Emergency stop buttons sit on the cut-off corners of a self-driving cabinet, and this part holds one of them partly sunk, so that passing trolleys are less likely to strike it while a palm still can. It goes into a 58.3 mm hole in a flat steel panel 2 mm thick and 76 mm wide; the button has a 22 mm threaded barrel, a nut 26 mm across flats behind its seat, and a head 30 mm across whose top stands 24 mm above the seat and may stand at most 13 mm out of the panel. It must bear a 250 N blow on the button and coolant spray, and 800 are needed a year.

The head's height and the 13 mm limit call for a seat at least 11 mm deep; I put it 13 mm behind the panel face, so the head stands 11 mm out. Everything is round, so the part is turned from 6061 and anodised against coolant. Plain anodising would leave the dish grey, though, and as the background of an emergency stop button it should be yellow (ISO 13850), so the anodising is dyed yellow before it is sealed.

The dish widens from 37 mm at the seat to 57 mm at the rim, which leaves 13.5 mm round the head there for fingers. The floor is 2 mm thick with a 22.3 mm bore, and its back is 40 mm across, so the nut, 30 mm over its corners, bears fully.

A straight 58 mm barrel fits the panel hole and is glued. The blow doesn't rest on the glue: a 62 mm flange overlaps the hole by 1.85 mm all round and passes 250 N to the panel at under 1 MPa. The flange stands only 1.2 mm proud.

The part in build123d (millimetres):

```python
"""Stop dish. Its anodising is dyed yellow, as the background of an emergency stop button."""

from collections import namedtuple
from build123d import *

DISH_D = 58
DISH_DEPTH = 13
UP = (0, 0, 1)
Blend = namedtuple("Blend", "r z radius")  # a rounded corner of a half section


def point(frame, *p):
    return tuple((frame * Pos(*p)).position)


def way(frame, *v):
    return tuple(Vector(point(frame, *v)) - frame.position)


def broken(profile):
    """A half section (radius, z); a third number chamfers that corner."""
    out = []
    for before, p, after in zip(profile[-1:] + profile, profile, profile[1:] + profile[:1]):
        corner = Vector(p[:2])
        out += [tuple(corner + (Vector(q[:2]) - corner).normalized() * p[2])[:2] for q in (before, after)] if len(p) > 2 and not isinstance(p, Blend) else [p[:2]]
    return out


def turn(profile, mode=Mode.ADD, frame=Location()):
    """Revolves a half section about the frame's z axis, in the part being built."""
    with BuildSketch(Plane(frame * Plane.XZ.location)) as half:
        Polygon(*broken(profile), align=None)
        for p in profile:
            if isinstance(p, Blend):
                fillet(half.vertices().sort_by_distance((p.r, p.z, 0))[0], p.radius)
    revolve(half.sketch, Axis(frame.position, way(frame, *UP)), mode=mode)


def stop_dish_section():
    r = DISH_D / 2
    return [(11.15, -DISH_DEPTH - 2), (20, -DISH_DEPTH - 2), (r, -3), (r, 0), (r + 2, 0), (r + 2, 1.2, 0.5), (r - 0.5, 1.2), (18.5, -DISH_DEPTH), (11.15, -DISH_DEPTH)]


with BuildPart() as dish:
    turn(stop_dish_section())

result = dish.part
```
